- Rear end of a screw hopper; M3 x 10 screws slide through it into a turning wheel.
- Datum: the wheel's axis, and the wall's front face.
- Wheel: its front lip turns 2.5 mm behind the datum face, with a bore of radius 60 mm. No fixed edge may cross the bore's edge, and no 3 mm shank may slip out between wall and lip.
- Trough in front, 304 sheet, 153 mm wide outside: its floor meets the wall 56 mm below the axis and is 40 mm wide. From there its sides rise 33.1 mm over 30 mm outward.
- A vibrating rail with side trays passes through. Its farthest corner is 47.3 mm from the axis.
- Base plate: 80 mm below the axis, with holes for M4 screws from below, 44 mm to each side and 10 mm ahead of the face. The trough hides them from above.
- An 8 mm shaft crosses 83 mm above the axis.
- It bears its share of 20 N of screws. 400 a year.

The opening decides this part. Above, it is an arc of 50 mm radius about the wheel's axis, which clears the rail's trays by 2.7 mm. Below, its edges drop straight, then follow the trough's sides and floor, so screws meet no step. Its farthest corners lie √(20² + 56²) = 59.5 mm from the axis, inside the lip's 60 mm, so no edge of the opening crosses the bore's edge.

The wall is 1.5 mm 304 sheet, laser-cut, bent and tumbled. It welds to the trough and needs no coat. That thickness leaves 1 mm to the turning lip, too little for a 3 mm shank.

Two feet, 30 mm wide, are bent forward over the base plate's holes. The trough keeps a key away from them, so each has a 5.4 mm hole for a pressed-in M4 nut, and the screws come up through the base.

The wall is 160 mm wide, which leaves 3.5 mm beside the trough for welding. Its top is 76 mm above the axis, 3 mm under the crossing shaft.

The part in build123d (millimetres):

```python
"""Hopper rear wall. Its front face is y = 0; z = 0 lies 165 mm below the wheel's axis, so the feet stand on the base plate at z = 85."""

from math import cos, radians
from build123d import *

BACK = (0, 1, 0)
SIDES = (-1, 1)
UNDER = (Align.CENTER, Align.CENTER, Align.MAX)
CLINCH = {3: (4.2, 6.3, 1.5), 4: (5.4, 7.9, 2)}  # shank, body, height
CORNER_R = 3  # on sheet corners that a hand meets
BASE_Z, BASE_T = 75, 10
SHEET = 1.5  # also the inside radius of its bends
DECK = BASE_Z + BASE_T
WHEEL_Z = 165
HOPPER_Y = 225
HOPPER_L = 105
HOPPER_TOP = 241
FLOOR_W, FLOOR_Z, FLOOR_SLOPE = 40, 109, 25
WALL_W = 160
WALL_FOOT = 18
MOUTH_R = 50
REAR_WALL_Y = HOPPER_Y + SHEET + HOPPER_L
REAR_FOOT_X = 44
FOOT_TAB = 30
REAR_FOOT_Y = REAR_WALL_Y - 10


def drill(places, d, depth):
    """Holes into the faces that the places stand on."""
    with Locations(*places):
        Cylinder(d / 2, depth, align=UNDER, mode=Mode.SUBTRACT)


def folded(plane, middle, t=SHEET, bend=None):
    """The section of a sheet along its middle line; bend is the inside radius, where that is more than one thickness."""
    with BuildSketch(plane) as section:
        with BuildLine():
            FilletPolyline(*middle, radius=(bend or t) + t / 2)
        trace(line_width=t)
    return section.sketch


def wall_blank(bottom, top, foot_x):
    """A hopper wall, front face at y = 0, with two feet bent forward."""
    with BuildPart() as wall:
        extrude(folded(Plane.YZ, [(-WALL_FOOT, bottom + SHEET / 2), (SHEET / 2, bottom + SHEET / 2), (SHEET / 2, top)]), WALL_W / 2, both=True)
        with BuildSketch(Plane.XY.offset(bottom)):
            Rectangle(WALL_W, 2 * WALL_FOOT)
            with GridLocations(2 * foot_x, 0, 2, 1):
                Rectangle(FOOT_TAB, 2 * WALL_FOOT, mode=Mode.SUBTRACT)
        extrude(amount=6, mode=Mode.SUBTRACT)
    return wall.part


knee = FLOOR_Z + (MOUTH_R - FLOOR_W / 2) / cos(radians(FLOOR_SLOPE))
with BuildPart() as wall:
    add(wall_blank(DECK, HOPPER_TOP, REAR_FOOT_X))
    fillet(wall.edges().filter_by(Axis.Y).group_by(Axis.Z)[-1], CORNER_R)
    with BuildSketch(Plane.XZ):  # the mouth into the wheel
        Polygon((-MOUTH_R, WHEEL_Z), (-MOUTH_R, knee), (-FLOOR_W / 2, FLOOR_Z), (FLOOR_W / 2, FLOOR_Z), (MOUTH_R, knee), (MOUTH_R, WHEEL_Z), align=None)
        with Locations((0, WHEEL_Z)):
            Circle(MOUTH_R)
    extrude(amount=SHEET, dir=BACK, mode=Mode.SUBTRACT)
    drill([(s * REAR_FOOT_X, REAR_FOOT_Y - REAR_WALL_Y, DECK + SHEET) for s in SIDES], CLINCH[4][0], SHEET)

result = wall.part
```
